Inside a clip-in drone battery, the charger board stands right behind the end of a lithium pouch cell. While charging, it gives off about 0.6 W, and charging has to stop if the cell reaches 45 °C. Design something that keeps the board's heat from the cell's end and stops the two from touching when the battery is dropped.

Take the middle of the cell's end face as datum. The face is 20 mm wide and 9 mm high, with corners rounded to 2.7 mm. The board is parallel to it, 2.0 mm away. Three leads of 0.55 mm cross the gap to solder points 8.2 mm left and right of the middle; keep clear of them. A rib on the case's floor, 14.3 mm wide, also stands in the gap, in front of the board: it begins 0.95 mm from the cell's face, and its top is 3.3 mm below the middle. The cell's foil must not be pierced or scratched. Volume: 200,000 a year.

Soft foam insulates, cushions and can't hurt the foil, so a die-cut adhesive pad does the whole job. It sticks to the cell before the cell goes into its case.

At 1.5 mm thick it leaves 0.5 mm of the 2.0 mm gap for solder points on the board, so it doesn't press on them. It is 14 mm wide, which keeps its edges about 0.9 mm from the leads at 8.2 mm, and 7 mm high, which keeps it on the cell's flat end. Stick it on with its middle 0.55 mm above the middle of the face: its lower edge then clears the rib on the case's floor by 0.35 mm, and its upper edge stays 0.45 mm inside the face. Centred, it would catch the rib by 0.2 mm.

With foam of about 0.04 W/m K, the pad passes 0.04 x 98 mm² / 1.5 mm = 2.6 mW per kelvin. With the board 30 K warmer than the cell, that is 0.08 W of the charger's 0.6 W.

The corners have a 1 mm radius, so they don't lift as a sharp corner would, and the cutting rule is easy to bend.

The part in OpenSCAD (millimetres):

```openscad
// Cell pad. z = 0 is the face that sticks to the cell, and z points to the board. The origin lies 0.55 above the middle of the cell's end.

$fn = 96;

PAD_W = 14;  // keeps the charger's heat from the cell's end
PAD_H = 7;
PAD_T = 1.5;
FOAM_R = 1;

// Rectangle around the origin with rounded corners.
module oblong(w, h, radius) {
    offset(r = radius)
        square([w - 2 * radius, h - 2 * radius], center = true);
}

linear_extrude(height = PAD_T)
    oblong(PAD_W, PAD_H, FOAM_R);
```
